A junction box on a moving robot arm has to stay dust-tight under a thin, flat lid. This part seals between the two. The box measures 190 x 140 mm outside with 4 mm corners, and its opening is 180 x 130 with 22 mm corners, which leaves a rim only 5 mm wide along the sides. Four M4 screws stand at (±88, ±63) from the middle, each in a steel spacer 7 mm across and 2 mm high that stops the lid. The screws are up to 176 mm apart, and the lid bows between them. Forty a year.

With so few screws and a limber lid, solid rubber would lift the lid at mid-span and leak there. Soft closed-cell sponge needs little force, and it still seals where the lid bows.

The spacers fix the gap at 2 mm, so the thickness is the real choice. A 3 mm sheet is squeezed by a third at the screws, and still by a quarter where the lid has risen 0.25 mm. A 2 mm sheet would not be squeezed at all.

The frame follows the rim, inside and out. Its holes are 7 mm, to fit round the spacers, and the rounded inner corners leave 2.8 mm of sponge between hole and opening. It is laser-cut in one piece, so there is no joint to leak and no cutting die to pay for.

The part in OpenSCAD (millimetres):

```openscad
// Box gasket.

$fn = 96;

GASKET = 3;
SPACER = [4.3, 7];  // bore and outside: a sleeve round each cover screw takes its preload, and sets the gasket's squeeze
BOX_SIZE = [190, 140, 75];
BOX_WALL = 5;
BOX_CORNER = 22;
LID_CORNER = 4;
eps = 0.01;

function corners(width, height) =
    [for (s = [[1, 1], [-1, 1], [-1, -1], [1, -1]]) [s[0] * width / 2, s[1] * height / 2]];

BOX_INSIDE = [BOX_SIZE[0] - 2 * BOX_WALL, BOX_SIZE[1] - 2 * BOX_WALL];
LID_SCREWS = corners(BOX_SIZE[0] - 14, BOX_SIZE[1] - 14);

module oblong(width, height, radius) {
    offset(r = radius)
        square([width - 2 * radius, height - 2 * radius], center = true);
}

module pierced(thickness, d, points) {
    for (p = points)
        translate([p[0], p[1], -eps])
            cylinder(d = d, h = thickness + 2 * eps);
}

module pocket(width, height, depth, radius) {
    translate([0, 0, -eps])
        linear_extrude(height = depth + 2 * eps)
            oblong(width, height, radius);
}

// A sponge frame with its cover's outline
module gasket(size, corner, window, radius, hole, screws) {
    difference() {
        linear_extrude(height = GASKET)
            oblong(size[0], size[1], corner);
        pierced(GASKET, hole, screws);
        pocket(window[0], window[1], GASKET, radius);
    }
}

gasket(BOX_SIZE, LID_CORNER, BOX_INSIDE, BOX_CORNER, SPACER[1], LID_SCREWS);
```
